- Connects a turning crank to a rocking wing in a table toy.
- Datum: the crank's axis; x outward, z up, mm.
- Crank pin: 2 in diameter, on a 7 radius; 82 rpm.
- Wing hinge: (-11, 68.5). The wing's pin, 2 in diameter, is 19.6 from the hinge and 14 degrees below the wing's plane.
- The wing should swing from 10 degrees below level to 32 above.
- The wing's underside passes 3.5 from its pin.
- A battery holder's top lies 11.7 below the crank's axis, under the link.
- The link passes through a lid slot 4 wide, fore and aft.
- Load: 20 N, pull or push, when a child holds the wing.
- Dry, indoors, no lubricant; 60,000 a year.

The wing's swing fixes the length. At its two ends the wing's pin stands 75 and 61 mm from the crank's axis. These are the link plus and minus the 7 mm throw, so the holes are 68 mm apart.

A flat strip of 2.5 mm plywood suits the 4 mm slot, with 0.65 mm to spare on each side even for a 2.7 mm sheet. It is laser cut, holes included. The holes are 2.2 mm, so both pins turn freely.

The strip is 8 mm wide in the middle. Taking 5 GPa for the wood, it buckles sideways at roughly 110 N, against a load of 20. This needs the grain of the outer plies to run along the strip, so every link is laid that way on the sheet. Across the grain three-ply has only about 1 GPa in bending, and the strip would buckle at about 22 N, or 17 N in a 2.3 mm sheet.

Ends of the full 4 mm radius would strike the wing, which passes 3.5 mm from the pin. I taper both over 6 mm to a 2.8 mm radius. This clears the wing by 0.7 mm and the battery holder by 1.9. Beside the hole 3.4 x 2.5 mm of wood remains, loaded to 2.4 MPa.

The model, in CadQuery:

```python
"""Link, lying flat: the origin is the centre of the crank pin's hole, not the crank's axis; x runs to the wing's pin, z through the sheet."""

import cadquery as cq

T = 2.5  # sheet thickness; 2.3 to 2.7 as delivered
PIN_D = 2
RUNNING_PLAY = 0.2  # on the diameter, in plywood
RUNNING_HOLE = PIN_D + RUNNING_PLAY
LINK_W = 8
LINK_L = 68
LINK_TIP_R, LINK_TAPER = 2.8, 6  # both ends narrow, to clear the wing and the battery holder

half, neck = LINK_W / 2, LINK_L - LINK_TAPER
link = (
    cq.Workplane("XY")
    .moveTo(0, -LINK_TIP_R)
    .lineTo(LINK_TAPER, -half)
    .lineTo(neck, -half)
    .lineTo(LINK_L, -LINK_TIP_R)
    .threePointArc((LINK_L + LINK_TIP_R, 0), (LINK_L, LINK_TIP_R))
    .lineTo(neck, half)
    .lineTo(LINK_TAPER, half)
    .lineTo(0, LINK_TIP_R)
    .threePointArc((-LINK_TIP_R, 0), (0, -LINK_TIP_R))
    .close()
    .pushPoints([(0, 0), (LINK_L, 0)])
    .circle(RUNNING_HOLE / 2)
    .extrude(T)
)

result = link
```
